Please design the stud that lifts the soft PFA diaphragm of a chemical valve. Heights are from the diaphragm's lowest wetted point, valve shut.

The diaphragm has a boss in the middle, 6 mm high, 14 mm across the top and 21 mm at its root; leave at least 1.5 mm of plastic on the wet side. Above it comes rubber with a 7.3 mm hole. Then comes the compressor, whose web has a 6.9 mm hole and its upper face at 12. A square M5 nut, 4 mm high, sits above that web. It must stand 1.2 mm clear of it when shut, at a fixed height, so that the stud is pulled but never pushed. The stem's flat end is at 19 and can come 1 mm lower.

The pull is 240 N, from vacuum in a drained line. Acid vapour may seep through. 5,000 a year.

Vapour and a thread this small point to 316 stainless, turned from round bar.

The head is a flat disc, 13 mm across and 1.5 mm thick, buried from height 2 to 3.5. Its upper face, less four notches, offers 88 mm² to the soft plastic, so 240 N makes 2.7 MPa. The 6.5 mm shank passes the web with 0.2 mm a side and ends in a shoulder at 13.2. The nut is screwed up to that shoulder, which sets the 1.2 mm of float without any adjusting.

The notches, 2 mm wide and 1.5 mm deep, are evenly spaced and milled through the full thickness of the head's rim, for the plastic to fill. PFA does not stick to steel, so with a round, smooth head nothing but the plastic's grip would keep the stud from turning while the nut is screwed up. The stud could spin before the nut seats, and the float would then no longer be fixed. A plain head would have 99 mm² of upper face and 2.4 MPa, but no such hold.

A 3.9 mm relief lets the nut seat fully; it is the weakest section, at 20 MPa. The M5 tip ends at 17.7, so 0.3 mm is left when the stem comes down its last millimetre.

CAD program (build123d, mm):

```python
"""Diaphragm stud. Its flat head lies buried in the diaphragm; its shoulder seats the nut, so that it floats in the compressor."""

from build123d import *

SQUEEZE = 0.9
HEAD_D = 13
HEAD_T = 1.5
HEAD_Z = 2
NOTCHES = 4  # in the head's rim: the plastic fills them and keeps the stud from turning while its nut is screwed up
NOTCH_W = 2
NOTCH_DEPTH = 1.5
SHANK_D = 6.5
STUD_D = 5
STUD_RELIEF_D = 3.9
STUD_RELIEF_L = 1.2
STUD_CHAMFER = 0.5
STUD_NUT_H = 4
WEB_Z = 12
FLOAT = SQUEEZE + 0.3
STUD_SHOULDER = WEB_Z + FLOAT
STUD_TIP = STUD_SHOULDER + STUD_NUT_H + STUD_CHAMFER


def lathe(*points, axis=Axis.Z):
    """A solid of revolution from a straight-sided half section in the XZ plane."""
    with BuildPart() as solid:
        with BuildSketch(Plane.XZ):
            Polygon(*points, align=None)
        revolve(axis=axis)
    return solid.part


head, shank, neck, thread = HEAD_D / 2, SHANK_D / 2, STUD_RELIEF_D / 2, STUD_D / 2
start = STUD_SHOULDER + STUD_RELIEF_L

turned = lathe((0, HEAD_Z), (head, HEAD_Z), (head, HEAD_Z + HEAD_T), (shank, HEAD_Z + HEAD_T), (shank, STUD_SHOULDER), (neck, STUD_SHOULDER),
             (neck, start), (thread, start), (thread, STUD_TIP - STUD_CHAMFER), (thread - STUD_CHAMFER, STUD_TIP), (0, STUD_TIP))

with BuildPart() as stud:
    add(turned)
    with BuildSketch(Plane.XY.offset(HEAD_Z)):
        with PolarLocations(head, NOTCHES):
            Rectangle(2 * NOTCH_DEPTH, NOTCH_W)
    extrude(amount=HEAD_T, mode=Mode.SUBTRACT)

result = stud.part
```
